This part joins a rover's gearmotor to its wheel and turns in two bearings of 15 mm bore. Take the outer bearing's outer face as zero, positive toward the wheel: the bearings lie from −5 to 0 and from −18 to −13. The motor's 7 mm hexagon shaft ends at −10.5 and must pass torque only, 2.7 N·m steady and 4.5 at peak. A fixed wall stands at −21. The wheel has a 17.3 mm hexagon socket from +1 to +8, then 5 mm of web and washer with an 8.4 mm hole, and is held by an M8 locking nut 9.2 mm high. The tyre brings 62 N radially at −18, and 50 N sideways at 92.5 mm radius. It works in dry rooms; 400 a year.

The wheel needs a 17 mm hexagon, so the hub starts as hexagon bar of that size and the flats need no milling. Free-cutting steel suits the turning and broaching.

The journal is 15.005 mm, tight in the turning inner rings, and 20.5 mm long, which stops 0.5 mm before the wall. A groove behind the inner bearing takes a snap ring. At the outer bearing a 16.8 mm collar, 1 mm wide, touches only the inner ring.

The socket is 7.1 mm across flats and 10.5 mm deep. Its 0.1 mm of play lets the motor shaft float, so wheel loads stay in the bearings. The journal's bending stress at the outer bearing is (62 × 15.5 + 50 × 92.5) / 331 = 17 MPa; the thinner stud relies on the nut's clamp and the hexagon in its socket against tilting.

The M8 stud is 17 mm long, enough for web, washer and full nut. Its first 4 mm are plain, as they lie inside the web and washer. After broaching, the hub is zinc plated against rust, and the journal is ground last, so that the coat does not spoil its fit.

The model, in CadQuery:

```python
"""Hub. The shoulder at the outer bearing is z = 0."""

from math import copysign, cos, radians, tan
import cadquery as cq

DRILL_POINT = 118
LEAD_IN = 0.3
SHAFT_HEX = 7
BEARING_BORE = 15
BEARING_W = 5
BEARING_GAP = 8
BEARING_JOURNAL = BEARING_BORE + 0.005
BEARINGS_L = 2 * BEARING_W + BEARING_GAP
CLIP_GROOVE_D = 14.3
CLIP_T = 1
HUB_HEX = 17
HUB_COLLAR = 1
HUB_JOURNAL_L = 20.5
HUB_L = 8
HUB_STUD = 17
SOCKET_HEX, SOCKET_L, SOCKET_PILOT, SOCKET_MOUTH = SHAFT_HEX + 0.1, 10.5, 7.2, 8.6  # the gearhead's shaft floats in the hub and passes torque only


def turned(profile):
    """A solid of revolution about z through (radius, z) corners."""
    return cq.Workplane("XZ").polyline(profile).close().revolve(360, (0, 0, 0), (0, 1, 0))


def led_in(d, start, end):
    """A diameter from start to end along z, with a lead-in at the start."""
    return [(d / 2 - LEAD_IN, start), (d / 2, start + copysign(LEAD_IN, end - start)), (d / 2, end)]


HUB_PROFILE = [(8 / 2 - 0.8, HUB_L + HUB_STUD), (8 / 2, HUB_L + HUB_STUD - 0.8), (8 / 2, HUB_L), (HUB_HEX / 2, HUB_L), (HUB_HEX / 2 + 2, HUB_L - 2)]
HUB_JOURNAL_PROFILE = led_in(BEARING_JOURNAL, -HUB_JOURNAL_L, 0) + [(HUB_HEX / 2 - 0.1, 0), (HUB_HEX / 2 - 0.1, HUB_COLLAR), (HUB_HEX / 2 + 2, HUB_COLLAR)]
CLIP_GROOVE = (-BEARINGS_L - CLIP_T - 0.1, -BEARINGS_L)


def bored(profile, bore=0):
    return turned([(bore / 2, profile[0][1]), *profile, (bore / 2, profile[-1][1])])


def hexagon(across_flats, length):
    """A hexagonal bar up from the hub's inner end, with a corner on +x."""
    return (
        cq.Workplane("XY", origin=(0, 0, -HUB_JOURNAL_L))
        .polygon(6, across_flats / cos(radians(30)))
        .extrude(length)
    )


# The socket's mouth, pilot bore and drill point
drilled = -HUB_JOURNAL_L + SOCKET_L + 3
point = SOCKET_PILOT / 2 / tan(radians(DRILL_POINT / 2))
socket = turned([
    (0, -HUB_JOURNAL_L),
    (SOCKET_MOUTH / 2, -HUB_JOURNAL_L),
    (SOCKET_PILOT / 2, -HUB_JOURNAL_L + (SOCKET_MOUTH - SOCKET_PILOT) / 2),
    (SOCKET_PILOT / 2, drilled),
    (0, drilled + point),
])

hub = (
    hexagon(HUB_HEX, HUB_JOURNAL_L + HUB_L + HUB_STUD)
    .intersect(bored(HUB_JOURNAL_PROFILE + HUB_PROFILE[::-1]))
    .cut(bored([(HUB_HEX / 2, z) for z in CLIP_GROOVE], CLIP_GROOVE_D))
    .cut(socket)
    .cut(hexagon(SOCKET_HEX, SOCKET_L))
)

result = hub
```
